A drone's electronics sit in a sealed room under a deck. This part closes the opening through which the circuit board is serviced.

Measured from the opening's middle, x aft, on the deck's top:
- Opening 166 x 94 mm, corner radius 6.
- A foam gasket 4.5 mm wide surrounds it, 3.5 mm thick when free, to be squeezed evenly to 2.5.
- Seven M3 standoffs end 2.5 mm above the deck, at (-84, ±56), (0, ±56), (84, ±56) and (91.5, 0).
- Screw heads 2.2 mm high stand on the deck at (94, ±42). Others begin at y = ±61.8.
- A 10 mm post stands at (-98, 0). The tank begins at x = 103.
- Hosed down daily; opened for service only.
- 240 a year.

A flat lid is enough, because the standoffs set the gasket's squeeze: the screws pull the sheet down to 2.5 mm above the deck and no further. I laser-cut it from 2 mm 5052, which resists corrosion well, and anodise it black.

The lid measures 188 x 121 mm. That covers the gasket and leaves 4.5 mm from the side screws' centres to the edge, yet stays clear of the screw heads that begin at y = 61.8. It also passes over the two heads behind the opening, with 0.3 mm to spare.

Its middle lies 2 mm behind the opening's, so that the front edge clears the post by 1 mm. No screw fits between post and gasket there, so the front edge spans 112 mm between its corner screws. That is where I would look first for a leak. The holes are 3.4 mm.

The model, in build123d:

```python
"""Hatch cover, placed as in the whole drone: the opening's middle, on the deck's top, lies at (-207, 0, 308.5)."""

from collections import namedtuple
from build123d import *

UP = (0, 0, 1)
SIDES = (-1, 1)
UNDER = (Align.CENTER, Align.CENTER, Align.MAX)
PITCH = {2.5: 0.45, 3: 0.5, 4: 0.7, 5: 0.8, 6: 1, 6.35: 0.706, 8: 1.25, 12: 1.75}  # 6.35 is the 1/4-36 of an SMA plug
CLEAR = {2.5: 2.9, 3: 3.4, 4: 4.5, 5: 5.5, 6: 6.6}
Holes = namedtuple("Holes", "spots out d depth kind blind", defaults=("plain", False))


def both(spots):
    """The spots and their twins across the centre plane."""
    return [(x, side * y, *rest) for side in SIDES for x, y, *rest in spots]


def at_height(spots, z):
    return [(x, y, z) for x, y in spots]


ARM_Z = 278
DECK, DECK_GAP = 2.5, 56
ROOF_Z = ARM_Z + DECK_GAP / 2
DECK_Z = ROOF_Z + DECK
SHEET = 2
BOARD_X = -207
GASKET_GAP = 2.5
HATCH_COVER = (188, 121, 8)
HATCH_COVER_X = -205
HATCH_SCREWS = [*both([(x, 56) for x in (-291, BOARD_X, -123)]), (-115.5, 0)]
HATCH_Z = DECK_Z + GASKET_GAP


def rounded(size, at=(0, 0), plane=Plane.XY):
    with BuildSketch(plane) as sketch, Locations(at):
        RectangleRounded(*size[:3])
    return sketch.sketch


def level(z):
    return Plane.XY.offset(z)


def core_depth(holes):
    """How deep the tap drill goes."""
    return holes.depth + 3 * PITCH[holes.d]


def core_size(d):
    return round(d - PITCH[d] + 0.001, 2 if d <= 3 else 1)


def drill(*sets):
    for holes in sets:
        with Locations(*[Plane(spot, z_dir=holes.out) for spot in holes.spots]):
            Cylinder(holes.d / 2, holes.depth, align=UNDER, mode=Mode.SUBTRACT)
            if holes.blind and holes.kind == "tapped":
                Cylinder(core_size(holes.d) / 2, core_depth(holes), align=UNDER, mode=Mode.SUBTRACT)


with BuildPart() as cover:
    extrude(rounded(HATCH_COVER, (HATCH_COVER_X, 0), level(HATCH_Z)), SHEET)
    drill(Holes(at_height(HATCH_SCREWS, HATCH_Z + SHEET), UP, CLEAR[3], SHEET))

result = cover.part
```
